- Guides water from a pump impeller up to an outlet grille, on the right side of a pool robot.
- Datum: the pump axis; u outboard, v aft, h up from the grille's seat.
- Impeller: 66 mm across, 2,700 rpm, blades between h −26 and −18; water enters from below, all round. Running clearance 1.5 mm.
- Grille: a frame, open below, that stands at h 0 with its corners at (u, v) = (−38, 40), (−33, −66), (34, −30) and (41, 40). Its screw bosses are at (49, 45), (45, −37) and (−46, 45).
- Outer shell: bosses ending at h 0, at (63, −14) and (21, −92). Beside the first, the shell's wall stands at u 67.7 at h 0, and further out below.
- All five take 3.5 mm screws from below.
- A hatch spring, 6.6 mm across, stands at (−46, 63.5), h 0, and pushes down with 3 N.
- Pump housing below ends at h −35.
- A filter basket lifts out aft of the part: its rim comes forward to v 72.5, and its lid's hinge, at u −21 to −11, to v 65.
- Up to 2.4 kPa across the part. 100,000 a year.

One ABS moulding does three jobs: impeller shroud, floor under the grille, and seat for the hatch spring.

The tube hangs 31 mm below the seat, 4 mm short of the pump housing. Its bore needs draft, so it runs from about 69.7 mm at the top to 69 mm near the bottom. Beside the blades that leaves 1.5 to 1.6 mm of tip clearance. The last 1.7 mm flare to 72 mm, so that water coming in from the side turns upward more easily.

A flange plate 3 mm thick reaches out to all five screws, and one corner runs aft under the spring. Holes of 3.9 mm pass the screws, three of which clamp grille and duct together. The forward arm to (21, −92) is the longest, so a rib 8 mm deep under the plate stiffens it.

The mould parts on the plate's top, and one core pin forms the bore down to the flare. The long corner between tube and plate is rounded to 1.5 mm.

Beside the screw at (63, −14) the plate ends at u 67.2, 0.5 mm from the shell's wall. An edge at u 67.6 would leave only 0.1 mm, while the play in the screw hole alone lets the plate shift 0.2 mm. Over 2 mm of plate remain outside the hole.

CAD program (build123d, mm):

```python
"""Right duct. x points to the robot's left, y aft and z up, from an origin on the floor under the robot. The brief's datum, the pump axis at h 0, lies at (-106, -56, 200), and u runs toward -x."""

import functools
import math
from build123d import *

DRAFT = math.tan(math.radians(0.7))
CORNER_R, ROOT_R = 1.5, 0.75  # inside corners between walls; roots of ribs and bosses
FENCE_Y = 15.4
DUCT_Z = 200
DECK_BOSSES, SHOULDER_BOSSES = [(155, -11), (151, -93), (60, -11)], [(169, -70), (127, -148)]
PUMP_X = 106
PUMP_Y = -56
IMPELLER_D = 66
IMPELLER_Z = 169
TIP_GAP = 1.5


def outline(points, radii=0, z=0, plane=Plane.XY):
    """A closed polygon with rounded corners, at height z above a plane."""
    corners = [plane.from_local_coords((u, v, z)) for u, v in points]
    radii = radii if isinstance(radii, (tuple, list)) else [radii] * len(corners)
    turns = []
    for k, (p, r) in enumerate(zip(corners, radii)):
        a, b = (corners[k - 1] - p).normalized(), (corners[(k + 1) % len(corners)] - p).normalized()
        half = math.radians(a.get_angle(b)) / 2
        turns.append((p + a * (r / math.tan(half)), p + (a + b).normalized() * (r / math.sin(half) - r), p + b * (r / math.tan(half))) if r else (p,))
    edges = []
    for turn, following in zip(turns, turns[1:] + turns[:1]):
        edges += [Edge.make_three_point_arc(*turn)] if len(turn) > 1 else []
        edges.append(Edge.make_line(turn[-1], following[0]))
    return Wire(edges)


def inset(points, by):
    """The polygon with each side moved inward."""
    corners = [Vector(p) for p in points]
    sense = math.copysign(1, sum(a.cross(b).Z for a, b in zip(corners, corners[1:] + corners[:1])))
    normals = [Vector(0, 0, sense).cross((b - a).normalized()) for a, b in zip(corners, corners[1:] + corners[:1])]
    return [tuple(p + (m + n) * (by / (1 + m.dot(n))))[:2] for p, m, n in zip(corners, normals[-1:] + normals, normals)]


def stepped(points, radii, levels, plane=Plane.XY):
    """A ruled loft of one outline through levels of (height, inset)."""
    radii = radii if isinstance(radii, (tuple, list)) else [radii] * len(points)
    return Solid.make_loft([outline(inset(points, by), [r and max(r - by, 0.3) for r in radii], z, plane) for z, by in levels], ruled=True)


def drafted(points, z0, z1, radii=0, by=0, slope=DRAFT, plane=Plane.XY):
    """A prism that narrows from z0 toward z1."""
    return stepped(points, radii, [(z0, by), (z1, by + abs(z1 - z0) * slope)], plane)


def prism(points, z0, z1, radii=0, plane=Plane.XY):
    return Solid.extrude(Face(outline(points, radii, z0, plane)), plane.z_dir * (z1 - z0))


def post(at, d, z0, z1, slope=DRAFT, plane=Plane.XY):
    """A round boss or core pin, d across at z0, that narrows toward z1."""
    start = Plane(plane.from_local_coords((*at, z0)), x_dir=plane.x_dir, z_dir=plane.z_dir * math.copysign(1, z1 - z0))
    return Solid.make_cone(d / 2, d / 2 - abs(z1 - z0) * slope, abs(z1 - z0), start) if slope else Solid.make_cylinder(d / 2, abs(z1 - z0), start)


def hole(at, d, z0, z1, plane=Plane.XY):
    return post(at, d, z0, z1, 0, plane)


def cut(*solids):
    add(list(solids), mode=Mode.SUBTRACT)


def corners(solid, where, inside=True):
    """The sharp inside or outside edges of a solid, in the places named."""
    first, found = {}, []
    for face in solid.faces():
        for edge in face.edges():
            if (other := first.setdefault(edge, face)) is not face and edge.length > 1e-4 and where(at := edge @ 0.5):
                a, b = face.normal_at(at), other.normal_at(at)
                if a.get_angle(b) > 45 and (a.cross(b).dot(edge % 0.5) < 0) == inside:
                    found.append(edge)
    return found


def blend(part, radius, where=lambda at: True):
    """Rounds inside corners of the piece that is being built."""
    fillet(corners(part.part, where), radius)


@functools.cache
def make_left_duct():
    at, r = (PUMP_X, PUMP_Y), IMPELLER_D / 2 + TIP_GAP
    plate = [(53, FENCE_Y), (68, FENCE_Y), (84, -4), (162, -4), (162, -58), (173.2, -63), (173.2, -77), (160, -84), (158, -100), (134, -154), (120, -154), (112, -135), (68, -126), (64, -24), (53, -18)]  # its outboard edge stays 0.5 off the shell's wall
    with BuildPart() as part:
        add(prism(plate, DUCT_Z - 3, DUCT_Z, 4))
        add(post(at, 2 * r + 6, DUCT_Z - 2, IMPELLER_Z))
        blend(part, CORNER_R)
        add(drafted([(124, -84), (126.4, -84), (124.4, -139), (122, -139)], DUCT_Z - 2, DUCT_Z - 11))
        blend(part, ROOT_R)
        cut(post(at, 2 * r + 0.7, DUCT_Z + 1, IMPELLER_Z + 1.5), post(at, 2 * r + 3, IMPELLER_Z - 0.01, IMPELLER_Z + 2, 0.9),
            *[hole(p, 3.9, DUCT_Z - 4, DUCT_Z + 1) for p in DECK_BOSSES + SHOULDER_BOSSES])
    return part.part


with BuildPart() as part:
    add(make_left_duct())
    mirror(about=Plane.YZ, mode=Mode.REPLACE)

result = part.part
```
